We need the hub that carries a crawler's middle wheel on a fixed hollow spindle. z runs outward from the trunk's side face.

- Bearings: 6802 (15 x 24 x 5) at z = 1 to 6; 3801 (12 x 21 x 7) at z = 11 to 18.
- Wheel: a 210-degree sector of 65 mm radius, inner face at z = 22.4, 4 thick, with a 25 mm round notch open on one side. Holes for M3 on a 34 circle at 28 and 84 degrees either side of its centre line, and for a 2.5 dowel at 56.
- Drive: a greased bronze cone, half angle 15 degrees, 20.5 across at z = 22.9, slips at 2 N m. A disc spring and an M22 x 0.75 cap outside press it in.
- A 4 x 2 magnet on the wheel's centre line passes a sensor at radius 18, just under the side face.

Neighbouring wheels, at z = 6.5 to 10.5, sweep to 55 mm from this axis. A square landing puts 770 N on the wheel. Mud and grit; 40 a year.

The wheel overhangs both bearings, so the 3801 sees 770 x 20.9 / 11 = 1,460 N. I turn the hub from 7075 and hard-anodise it, because the cone rubs directly in its taper.

The barrel is 30 mm across. Both bearing seats are bored in one chucking, which keeps them in line. Above the 3801 the bore narrows to 19.2, a shoulder 0.9 mm high for its outer ring; then come the taper and the cap's thread.

The nose, 24.96 across, centres the wheel and ends flush with it at z = 26.4. The flange is a milled sector of 21 mm radius, so nearly all of it stays behind the wheel's own outline, and 5.5 mm thick for the M3 threads. A pressed dowel fixes the wheel's angle.

The magnet sits in a radial pocket 2.2 mm deep at z = 4, close to the sensor, with 0.8 mm of wall left to the bearing seat.

The part in build123d (millimetres):

```python
"""Long hub."""

import math
from build123d import *

WIDTH = 204.8
TRUNK_W = 152
WHEEL_T = 4
SECTOR = 210
M3 = 3
DOWEL_TIGHT = 2.48
LEAD_IN = 0.3
SEAT_GRIP = 0.01
BEARING_D = 21
BEARING_W = 7
ROOT_D = 24
ROOT_W = 5
CLIP_GROOVE_W = 1.1
CLIP_LAND = 1.4
SPINDLE_TIP = BEARING_W + CLIP_GROOVE_W + CLIP_LAND  # this and the heights of the slipping cone count from the 3801's inner face
CONE_D, CONE_L, CONE_ANGLE, CONE_GAP, THROAT_D = 20, 2, 15, 0.4, 19.2  # mean diameter; half angle, too steep to lock
SPRING_FREE = 1.35
SPRING_SQUEEZE = 0.2
HUB_CAP_D = 22
HUB_CAP_CORE = 21.2
HUB_CAP_T = 2.3
HUB_THREAD_L = 2.7
CONE_FLARE = math.tan(math.radians(CONE_ANGLE))
CONE_LARGE = CONE_D + CONE_L * CONE_FLARE
CONE_TOP = SPINDLE_TIP + CONE_GAP + CONE_L
TAPER_Z = CONE_TOP - (CONE_LARGE - THROAT_D) / 2 / CONE_FLARE
HUB_CAP_Z = CONE_TOP + SPRING_FREE - SPRING_SQUEEZE
HUB_END = HUB_CAP_Z + HUB_CAP_T + 0.05
BARREL_D = 30
HUB_GAP, NOSE_D, WAIST_D = 1, 24.96, 22
FLANGE_R, FLANGE_T, FLANGE_RIM, FLANGE_TIP_R, FLANGE_ROOT_R = 21, 5.5, 0.5, 1.5, 4  # a sector, hidden behind the wheel's
HUB_PCD, HUB_HOLE_STEP = 34, 56
HUB_HOLES = PolarLocations(HUB_PCD / 2, 4, -1.5 * HUB_HOLE_STEP, 4 * HUB_HOLE_STEP, rotate=False).locations
HUB_DOWEL = tuple(Vector(HUB_PCD / 2, 0).rotate(Axis.Z, HUB_HOLE_STEP))[:2]
MAGNET_D = 4
MAGNET_DEPTH = 2.2
MIDDLE_MAGNET_Z = 4
GLUE_GAP = 0.1
MIDDLE_WHEEL_Z = (WIDTH - TRUNK_W) / 2 - WHEEL_T
MIDDLE_BEARING_Z = MIDDLE_WHEEL_Z + WHEEL_T - HUB_END
UP = (Align.CENTER, Align.CENTER, Align.MIN)
DOWN = (Align.CENTER, Align.CENTER, Align.MAX)


def underside(z):
    """A plane at height z that faces down."""
    return Plane((0, 0, z), x_dir=(1, 0, 0), z_dir=(0, 0, -1))


def radial(angle, radius, z):
    """A plane on a cylinder about z that faces outward."""
    way = Vector(1, 0, 0).rotate(Axis.Z, angle)
    return Plane(way * radius + Vector(0, 0, z), x_dir=(0, 0, 1), z_dir=way)


def bore(d, depth, lead_in=0.0):
    """A round hole, down from each current location."""
    Cylinder(d / 2, depth, align=DOWN, mode=Mode.SUBTRACT)
    if lead_in:
        Cone(d / 2, d / 2 + lead_in, lead_in, align=DOWN, mode=Mode.SUBTRACT)


def sector(radius):
    with BuildSketch() as outline:
        with BuildLine():
            rim = CenterArc((0, 0), radius, -SECTOR / 2, SECTOR)
            Polyline(rim @ 1, (0, 0), rim @ 0)
        make_face()
    return outline.sketch


def corners_at(sketch, radius):
    """The two corners where a sector's flanks meet the circle of that radius."""
    return [v for v in sketch.vertices() if v.X < 0 and abs(v.Y) > 1 and abs(math.hypot(v.X, v.Y) - radius) < 0.01]


def flange_outline(barrel_d):
    with BuildSketch() as outline:
        add(sector(FLANGE_R))
        Circle(barrel_d / 2 + FLANGE_RIM)
        fillet(corners_at(outline, FLANGE_R), FLANGE_TIP_R)
        fillet(corners_at(outline, barrel_d / 2 + FLANGE_RIM), FLANGE_ROOT_R)
    return outline.sketch


def hub_head(barrel_d, bearing_z, wheel_z):
    """The wheel's flange and pilot; inside, the 3801's seat, the taper for the cone and the cap's thread."""
    with BuildPart() as head:
        extrude(Plane.XY.offset(wheel_z) * flange_outline(barrel_d), amount=FLANGE_T, dir=(0, 0, -1))
        with Locations((0, 0, bearing_z)):
            Cylinder(NOSE_D / 2, HUB_END, align=UP)
        chamfer(head.edges().group_by(Axis.Z)[-1], LEAD_IN)
        with Locations(underside(bearing_z)):
            bore(BEARING_D - SEAT_GRIP, BEARING_W, LEAD_IN)
        with Locations((0, 0, bearing_z + TAPER_Z)):
            Cone(THROAT_D / 2, CONE_LARGE / 2, CONE_TOP - TAPER_Z, align=UP, mode=Mode.SUBTRACT)
        with Locations((0, 0, bearing_z + HUB_END)):
            bore(THROAT_D, HUB_END)
            bore(HUB_CAP_CORE, HUB_END - CONE_TOP)
            bore(HUB_CAP_D, HUB_THREAD_L)
        with Locations((0, 0, wheel_z)):
            with Locations(*HUB_HOLES):
                bore(M3, FLANGE_T)
            with Locations(HUB_DOWEL):
                bore(DOWEL_TIGHT, FLANGE_T)
    return head.part


MIDDLE_MAGNET_SEAT = radial(0, BARREL_D / 2 - MAGNET_DEPTH, MIDDLE_MAGNET_Z).location

with BuildPart() as hub:
    with Locations((0, 0, HUB_GAP)):
        Cylinder(BARREL_D / 2, MIDDLE_WHEEL_Z - FLANGE_T - HUB_GAP, align=UP)
    chamfer(hub.edges().group_by(Axis.Z)[0], LEAD_IN)
    with Locations(underside(HUB_GAP)):
        bore(ROOT_D - SEAT_GRIP, ROOT_W, LEAD_IN)
        bore(WAIST_D, MIDDLE_WHEEL_Z)
    add(hub_head(BARREL_D, MIDDLE_BEARING_Z, MIDDLE_WHEEL_Z))
    with Locations(MIDDLE_MAGNET_SEAT):
        Cylinder((MAGNET_D + GLUE_GAP) / 2, MAGNET_DEPTH, align=UP, mode=Mode.SUBTRACT)

result = hub.part
```
